The rear arms of a small quadcopter are channels open below, with a motor and a gear inside. This part closes one and stands on the floor. Origin: where the rotor axis meets the motor axis; x outward, z up.

- Arm: rim at z -3.6. Pod 20 mm across; beam 11 mm wide, 9.2 inside. Inward of x -61 nothing may stand below the rim.
- Pilot holes of 1.15 mm at (-11.2, ±6.7) and (10.5, 0) in bosses level with the rim, and at (-45, 0) in a boss ending at z -2.3. The boss at (10.5, 0) is 3.2 mm across and stands out of the pod to x 12.1.
- Motor: 7 mm across, x -10.4 to -30.4. It must be pressed upward through a rubber pad, 5 x 4 x 1.2 mm, at x -15.6, squeezed by 0.3, and needs air.
- Gear: 16.2 mm across down to z -3.5; its shaft ends at -6.2.
- Floor: z -10.5.
- Loads: 3 N up, 8 N toward the body at floor level.
- 400,000 a year, for left and right arms.

One symmetrical ABS moulding fits arms of either hand, so a single tool makes all 400,000.

A 0.9 mm plate closes the beam. Round the pod it becomes a collar with 0.15 mm of play. Side pushes on the foot go first to the 1.4 mm screws, which have only 0.1 mm of play in their 1.6 mm holes; the collar backs them up. A cup under the gear goes down to z -7.6, with its inner floor 0.5 mm lower than the shaft's end. From it the foot, about 7.5 x 5.6 mm, reaches the floor. It is cored to keep the walls even.

The pad lies in a pocket with its floor at z -4.4. The motor's underside is at -3.5, so 0.9 mm is left for 1.2 mm of rubber. A saddle at x -27.5 stands under the motor's rear end, and four 1.6 mm holes let air in.

Four small tapping screws hold the cover. The outer one resists peeling when the foot is pushed inward. The screw at x -45 is sunk, because its boss ends above the rim. Inward of x -61 only a narrow tongue continues, inside the channel.

The part in CadQuery (millimetres):

```python
"""Foot cover."""

import math
import cadquery as cq

WALL = 0.9
PLAY = 0.15
SMALL_HEAD = 2.7
SMALL_CLEAR = 1.6
FRONT_Z, REAR_Z = 33.5, 10.5  # motor axes; the rear rotors fold in under the front arms
ARM_HALF = 5.5
ARM_RIM = -3.6
VENT_D = 1.6
POD_R = 10
EAR = (-11.2, 6.7)
COVER_EAR = 4.2
MID_SCREW_X, MID_SEAT = -45, -3.2
TIP_SCREW_X = 10.5  # outboard of the leg, so that a push on the foot can't peel the cover off the pod
RIM_SCREWS = [EAR, (EAR[0], -EAR[1]), (TIP_SCREW_X, 0)]
ARM_SCREWS = [*RIM_SCREWS, (MID_SCREW_X, 0)]
SADDLE_X = -27.5
PAD_X, PAD_L, PAD_W, PAD_T, PAD_SQUEEZE = -15.6, 5, 4, 1.2, 0.3  # rubber under the motor
COVER_END, TONGUE_END = -61, -73
COVER_R, COVER_NOSE_X, COVER_NOSE_R, COLLAR_H = 11.1, 6.2, 7, 2
CUP_R, CUP_FLOOR_R, CUP_BOTTOM = 9.1, 4.4, -7.6
COVER_VENTS = [(x, y) for x in (-21.2, -24.7) for y in (-2.6, 2.6)]  # under the motor
LEG_ROOT, LEG_TIP, LEG_CORE = (8, 6), (4, 2.8), 17
MOTOR_D = 7
MOTOR_L = 20
MOTOR_FACE, PAD_FLOOR = -10.4, PAD_SQUEEZE - PAD_T - MOTOR_D / 2


def polar(r, angle, about=(0, 0)):
    return about[0] + r * math.cos(math.radians(angle)), about[1] + r * math.sin(math.radians(angle))


def oblong(x0, x1, y0, y1, z0, z1):
    return (
        cq.Workplane("XY", origin=((x0 + x1) / 2, (y0 + y1) / 2, z0))
        .rect(x1 - x0, y1 - y0)
        .extrude(z1 - z0)
    )


def rounded(w, l, r, inset=0.0):
    """A rectangle with round corners, drawn in by inset."""
    return cq.Sketch().rect(w - 2 * inset, l - 2 * inset).vertices().fillet(r - inset)


def posts(places, d, z0, z1):
    """Round posts or holes, d across."""
    return cq.Workplane("XY", origin=(0, 0, z0)).pushPoints(places).circle(d / 2).extrude(z1 - z0)


def turned(profile):
    """Revolves a profile of (radius, z) about the z axis."""
    return cq.Workplane("XZ").polyline(profile).close().revolve(360, (0, 0), (0, 1))


height = REAR_Z

floor = ARM_RIM - WALL
lean = math.degrees(math.acos((COVER_R - COVER_NOSE_R) / COVER_NOSE_X))


def egg(inset, z):
    r, nose = COVER_R - inset, COVER_NOSE_R - inset
    centre = (COVER_NOSE_X, 0)
    return (
        cq.Workplane("XY", origin=(0, 0, z))
        .moveTo(*polar(r, lean))
        .threePointArc((-r, 0), polar(r, -lean))
        .lineTo(*polar(nose, -lean, centre))
        .threePointArc((COVER_NOSE_X + nose, 0), polar(nose, lean, centre))
        .close()
    )


saddle_half = ARM_HALF - WALL - 0.2
saddle = oblong(
    SADDLE_X - WALL / 2, SADDLE_X + WALL / 2, -saddle_half, saddle_half, ARM_RIM, -1
).cut(
    cq.Workplane("YZ", origin=(MOTOR_FACE, 0, 0)).circle((MOTOR_D + PLAY) / 2).extrude(-MOTOR_L)
)

# Collar round the pod and its outer screw boss, open toward the beam
cover = (
    egg(0, floor).extrude(WALL + COLLAR_H)
    .cut(egg(COVER_R - POD_R - PLAY, ARM_RIM).extrude(COLLAR_H))
    .cut(oblong(-2 * POD_R, -5.5, -2 * POD_R, 2 * POD_R, ARM_RIM, 0))
    .union(oblong(COVER_END, -5, -ARM_HALF, ARM_HALF, floor, ARM_RIM).edges("|Z").fillet(1))
    .union(posts(RIM_SCREWS[:2], COVER_EAR, floor, ARM_RIM))
    .union(oblong(EAR[0], -7, -EAR[1] - 1.4, EAR[1] + 1.4, floor, ARM_RIM))
    .union(
        oblong(
            TONGUE_END, COVER_END + 3,
            -ARM_HALF + WALL + PLAY, ARM_HALF - WALL - PLAY - 0.1,
            ARM_RIM, ARM_RIM + WALL,
        ).edges("|Z").fillet(1)
    )
    .union(saddle)
)

pocket = (PAD_L + 0.3, PAD_W + 0.3, 0.5)
pad_drop = floor - (PAD_FLOOR - WALL)
pad_boss = (
    cq.Workplane("XY", origin=(PAD_X, 0, floor))
    .placeSketch(
        rounded(*pocket, -WALL - 0.3),
        rounded(*pocket, -WALL - 0.3 + pad_drop * math.tan(math.radians(20))).moved(
            cq.Location(cq.Vector(0, 0, -pad_drop))
        ),
    )
    .loft(ruled=True)
)
cover = cover.union(pad_boss).cut(
    cq.Workplane("XY", origin=(PAD_X, 0, PAD_FLOOR))
    .placeSketch(rounded(*pocket))
    .extrude(ARM_RIM - PAD_FLOOR)
)

# Cup under the gear, and the hollow leg
cover = cover.union(
    turned([(0, floor), (CUP_R, floor), (CUP_FLOOR_R, CUP_BOTTOM), (0, CUP_BOTTOM)])
)
share = (height + CUP_BOTTOM) / (FRONT_Z + CUP_BOTTOM)


def leg(part, inset, z):
    w, l = [a + (b - a) * part for a, b in zip(LEG_ROOT, LEG_TIP)]
    return rounded(w, l, l / 2 - 0.2, inset).moved(cq.Location(cq.Vector(0, 0, z)))


cover = cover.union(
    cq.Workplane("XY").placeSketch(leg(0, 0, CUP_BOTTOM), leg(share, 0, -height)).loft(ruled=True)
)
cover = cover.faces("<Z").edges().fillet(0.7)
cover = cover.cut(
    turned([
        (0, ARM_RIM),
        (CUP_R - 0.3, ARM_RIM),
        (CUP_FLOOR_R - 0.3, CUP_BOTTOM + WALL),
        (0, CUP_BOTTOM + WALL),
    ])
)
core = min(LEG_CORE, height + CUP_BOTTOM - 1.2)
cover = cover.cut(
    cq.Workplane("XY")
    .placeSketch(
        leg(0, WALL + 0.1, CUP_BOTTOM + WALL),
        leg(core / (FRONT_Z + CUP_BOTTOM), WALL + 0.1, CUP_BOTTOM - core),
    )
    .loft(ruled=True)
)

# Screw holes; the middle one is sunk
cover = (
    cover
    .union(posts([(MID_SCREW_X, 0)], SMALL_HEAD + 0.5 + 2 * WALL, ARM_RIM, MID_SEAT + WALL))
    .cut(posts([(MID_SCREW_X, 0)], SMALL_HEAD + 0.5, floor, MID_SEAT))
    .cut(posts(ARM_SCREWS, SMALL_CLEAR, floor, 0))
    .cut(posts(COVER_VENTS, VENT_D, floor, ARM_RIM))
)

result = cover
```
